A gripper's piston has its stroke limited to 12 mm by this part, which is fixed on the 9.96 mm rear rod, flush with the rod's end, and moves in a window 22 mm long. Seen from the rod's axis, the window is bounded by a post at y = 17 mm, which must also keep the part from turning, and by a cover at y = -29 mm and z = ±18 mm. The part strikes the window's ends with up to 677 N, is struck by the customer's stop screws at y = 10, z = ±8.5 mm with up to 757 N, and must itself take two M8 x 1 stop screws at y = -13, z = ±8.5 mm; it has to come off the rod for service, and 600 are made a year.

The window less the stroke leaves 10 mm of thickness. Repeated blows from stop screws call for steel, so I mill the block from heat-treated 42CrMo4 flat bar. It is 34 mm high and reaches from y = -21 to 16.7 mm. The 0.3 mm gap to the post lets it slide but hardly turn.

The rod has no shoulder here, so the block clamps on it. A 1.6 mm slit runs from the post side through the 10 mm bore to y = -14 mm, and the 7 mm left beyond acts as the hinge. An M4 screw at y = 10.5 mm closes it, with its head sunk flush.

At 4.5 N m the screw, of class 12.9, pulls about 5.6 kN. With the hinge's leverage I estimate a hold of 2.7 kN, against the 757 N it must bear. The M8 x 1 threads go right through.

The part in FreeCAD (millimetres):

```python
"""Travel stop. Clamped flush on the rear rod; its flank beside the post keeps it from turning."""

import FreeCAD as App
import Part
from FreeCAD import Vector

BREAK = 0.3
LEAD = 0.5  # lead-in of bores and spigots
M4 = (4, 0.7, 3.3)
M8_FINE = (8, 1, 7)
M4_CLEAR = 4.5
POST_Y = 17
STOP_PITCH = 17
OPEN_STOP_Y = -13
STOP_T, STOP_H, STOP_Y0, STOP_Y1, STOP_R = 10, 34, -21, POST_Y - 0.3, 2
STOP_SLIT, STOP_SLIT_END = 1.6, -14
STOP_SCREW_Y = 10.5
STOP_HEAD_D = 7.6
STOP_HEAD_DEPTH = 4
ROD_BORE = 10


def through_hole(d, lead, y, z):
    """A hole along x through the stop, with a 45 degree chamfer at both mouths."""
    r = d / 2
    profile = Part.makePolygon([
        Vector(0, y, z),
        Vector(0, y + r + lead, z),
        Vector(lead, y + r, z),
        Vector(STOP_T - lead, y + r, z),
        Vector(STOP_T, y + r + lead, z),
        Vector(STOP_T, y, z),
        Vector(0, y, z),
    ])
    return Part.Face(profile).revolve(Vector(0, y, z), Vector(1, 0, 0), 360)


def seat(d, depth):
    """A flat-bottomed hole for the clamping screw, down from the top of the stop."""
    return Part.makeCylinder(d / 2, depth, Vector(STOP_T / 2, STOP_SCREW_Y, STOP_H / 2 - depth))


stop = Part.makeBox(STOP_T, STOP_Y1 - STOP_Y0, STOP_H, Vector(0, STOP_Y0, -STOP_H / 2))
stop = stop.makeFillet(STOP_R, [e for e in stop.Edges if e.BoundBox.XLength > STOP_T / 2])

stop = stop.cut(through_hole(ROD_BORE, LEAD, 0, 0))
for s in (-1, 1):
    stop = stop.cut(through_hole(M8_FINE[0], BREAK, OPEN_STOP_Y, s * STOP_PITCH / 2))

stop = stop.cut(seat(STOP_HEAD_D, STOP_HEAD_DEPTH))
stop = stop.cut(seat(M4_CLEAR, STOP_H / 2))
stop = stop.cut(seat(M4[0], STOP_H))

slit = Part.makeBox(STOP_T, STOP_Y1 - STOP_SLIT_END, STOP_SLIT, Vector(0, STOP_SLIT_END, -STOP_SLIT / 2))
stop = stop.cut(slit)

result = stop.removeSplitter()
Part.show(result)
```
